- A deck for flight electronics above the power board in a drone's nose bay.
- Datum: the power board's centre; x forward, y left.
- Stands on four M3 posts with inside threads, at (-35, ±37.5) and (35, ±23).
- Carries three units on adhesive pads, x by y: controller 42 x 62 mm at x = -9, radio 24 x 36 mm at x = 25.5, power module 28 x 52 mm at x = 53. Together 146 g.
- Two M3 studs for a satellite antenna's posts stand at (19, ±30).
- Room: x = -41.5 to 73, y = ±45. Leads come up past both sides.
- Vibration from the rotors; up to 3.3 g. Closed bay, some damp.
- 1,500 a year. It must lift off with all its units for access to the board.

Weight and vibration are small; what counts is one flat face that comes off whole. A flat plate of 1.52 mm 5052 does it, laser-cut without a bend or a tool.

It measures 110 x 84 mm, from x = -41 to 69. The three units then lie in a row with 1.5 mm between them and 2 mm of plate left in front. The width follows from the rear posts: at y = ±37.5 their holes keep 2.8 mm of metal to the edge. Beyond y = ±42 the sides stay open for the leads.

All six holes are 3.4 mm, for M3. Four take screws from above into the posts, so the whole deck lifts off once these are out and its leads are unplugged. The other two hold the antenna's posts, with nuts underneath. The corners have a 4 mm radius. Leads brush the edges, so the plate is tumbled, then anodised against the damp.

The model, in CadQuery:

```python
"""Electronics plate. The power board's centre is at x = 210, y = 0; z = 0 is the plate's underside, on the posts."""

import cadquery as cq

CLEAR = {3: 3.4, 4: 4.5, 5: 5.5, 6: 6.6}  # clearance holes
PDB_X = 210
PDB_SCREWS = [(PDB_X + x, s * y) for x, y in ((-35, 37.5), (35, 23)) for s in (-1, 1)]
PLATE_T = 1.52
PLATE_X = (169, 279)
PLATE_W = 84
ANTENNA_X = 229
ANTENNA_POST_Y = 30


def sides(points):
    """The points, each with its mirror image on the right side."""
    return [(x, s * y) for x, y in points for s in (1, -1)]


ANTENNA_POSTS = sides([(ANTENNA_X, ANTENNA_POST_Y)])

plate = (
    cq.Workplane("XY")
    .center(sum(PLATE_X) / 2, 0)
    .rect(PLATE_X[1] - PLATE_X[0], PLATE_W)
    .extrude(PLATE_T)
    .edges("|Z")
    .fillet(4)
)
holes = cq.Workplane("XY").pushPoints(PDB_SCREWS + ANTENNA_POSTS).circle(CLEAR[3] / 2).extrude(PLATE_T)

result = plate.cut(holes)
```
